A hose saddle runs on a linear guide and must not leave the rail at either end. Please design the end stop; the same piece serves both ends.

The datum is the tray's top face at the rail's end, on the rail's centre line.

- Tray: aluminium plate, 10 thick, free for holes beyond the rail.
- Rail: 20 wide, 17.5 high.
- Runner block: 44 wide; its legs hang beside the rail down to 4.6 above the tray.
- Saddle: bolted on the runner, underside 30 above the tray. It overhangs the runner and passes over the stop.
- Load: 105 N from a return spring; allow 1,000 N for a snagged hose.

It sits under a hood, in dust. Two per robot make 600 a year.

The runner's legs are the part to catch, as they reach below the rail's top on both sides. A plain block across the rail's end does it.

I cut it by laser from 15 mm S235, 24 x 64 mm with 4 mm corners. The laser only marks the two screw holes, and they are drilled, as 6.6 mm is less than half the plate's thickness and too small to cut cleanly. It needs no milling and no tool of its own. At 15 mm high it overlaps the legs by 10.4 mm, and at 64 mm wide it covers both of them, so the runner meets it squarely.

Two M6 screws, 20 mm each side of the middle, go through 6.6 mm holes into threads in the tray. At about 9 kN of preload each, they hold 2 x 9,000 x 0.15 = 2,700 N by friction, against 1,000.

With 6 mm screw heads on top the stop stands 21 mm high, which leaves 9 mm under the saddle.

The part in build123d (millimetres):

```python
"""Track stop. The origin is the middle of its underside, on the tray's top face and 12 mm beyond the rail's end; x runs along the rail."""

import math
from collections import namedtuple
from build123d import *

X = Vector(1, 0, 0)
Z = Vector(0, 0, 1)
ORIGIN = Vector(0, 0, 0)
PITCH = {3: 0.5, 4: 0.7, 5: 0.8, 6: 1, 8: 1.25, 10: 1.5, 12: 1.75, 14: 1.5, 16: 2, 24: 3}       # M14 is a fine thread
CLEAR = {3: 3.4, 4: 4.5, 5: 5.5, 6: 6.6, 8: 9, 10: 11, 12: 13.5, 16: 17.5, 24: 26}
DRILL_POINT = 118
LEAD_IN = 0.8                   # chamfer of milled seats


def facing(point, way, turn=0):
    """The plane through a point that looks along a way, turned about it."""
    way = Vector(way).normalized()
    across = Z if abs(way.X) > 0.9 else X
    across = (across - way * across.dot(way)).normalized()
    return Plane(Vector(point), across.rotate(Axis(ORIGIN, way), turn), way)


def at(point, way=Z, turn=0):
    return facing(point, way, turn).location


def grid(xs, ys, zs):
    return [Vector(x, y, z) for x in xs for y in ys for z in zs]


def both(size, middle=0):
    return middle - size, middle + size


def oblong(u0, u1, v0, v1, radius=0):
    return [(u, v, radius) if radius else (u, v) for u, v in ((u0, v0), (u1, v0), (u1, v1), (u0, v1))]


Cut = namedtuple("Cut", "kind spots out d depth inner through")


def feature(kind):
    def cut(spots, out, d, depth=0, inner=0, through=False):
        return Cut(kind, [Vector(spot) for spot in spots], Vector(out), d, depth, inner, through or kind == "hole")
    return cut


hole = feature("hole")          # drilled or cut through
STOP_L, STOP_W, STOP_T = 24, 64, 15
STOP_HOLES = grid([0], both(20), [0])


def outline(corners, plane=Plane.XY):
    """A sketch through corners (u, v) or (u, v, radius)."""
    points = [corner[:2] for corner in corners]
    area = sum(a[0] * b[1] - b[0] * a[1] for a, b in zip(points, points[1:] + points[:1]))
    with BuildSketch(plane) as sketch:
        Polygon(*(points if area > 0 else points[::-1]), align=None)
        for u, v, radius in (corner for corner in corners if len(corner) == 3):
            fillet(sketch.vertices().sort_by_distance((u, v, 0))[0], radius)
    return sketch.sketch


def slab(corners, plane, thickness, mode=Mode.ADD, taper=0):
    extrude(outline(corners, plane), thickness, dir=plane.z_dir, taper=taper, mode=mode)


def turned(section, centre=ORIGIN, way=Z, mode=Mode.ADD, angles=(0, 360)):
    """Revolves a section of (radius, length) corners about an axis."""
    end = facing(centre, way, angles[0])
    revolve(outline(section, Plane(end.origin, end.x_dir, -end.y_dir)), Axis(end.origin, end.z_dir), angles[1] - angles[0], mode=mode)


def pilot_depth(cut):
    """How deep the drill goes."""
    return cut.depth + {"tap": 3 * PITCH.get(cut.d, 0), "ream": cut.through}.get(cut.kind, 0)


def pilot_size(cut):
    return round(cut.d - {"tap": PITCH.get(cut.d, 0), "ream": 0.2}.get(cut.kind, 0), 2)


def cutter(cut):
    """What one hole or seat takes away, under z = 0."""
    r, core = cut.d / 2, cut.inner / 2
    section = [(core, 0), *([(r + LEAD_IN, 0), (r, -LEAD_IN)] if cut.kind == "seat" else [(r, 0)]), (r, -cut.depth)]
    if cut.through or cut.kind in ("seat", "recess"):
        section.append((core, -cut.depth))
    else:
        small, deep = pilot_size(cut) / 2, pilot_depth(cut)
        section += [(small, -cut.depth)] * (small < r) + [(small, -deep)] * (deep > cut.depth) + [(0, -deep - small / math.tan(math.radians(DRILL_POINT / 2)))]
    with BuildPart() as tool:
        turned(section)
    return tool.part


def machine(cuts):
    """Seats and recesses first, then all holes."""
    for kinds in (("seat", "recess"), ("hole", "blind", "ream", "tap")):
        tools = [at(spot, cut.out) * tool for cut in cuts.values() if cut.kind in kinds for tool in [cutter(cut)] for spot in cut.spots]
        if tools:
            add(tools, mode=Mode.SUBTRACT)


STOP_CUTS = dict(screws=hole(STOP_HOLES, -Z, CLEAR[6], STOP_T))
corners = oblong(*both(STOP_L / 2), *both(STOP_W / 2), 4)
thickness = STOP_T
cuts = STOP_CUTS
plane = Plane.XY
window = None

with BuildPart() as piece:
    slab(corners, plane, thickness)
    if window:
        slab(window, plane, thickness, Mode.SUBTRACT)
    machine(cuts or {})

result = piece.part
```
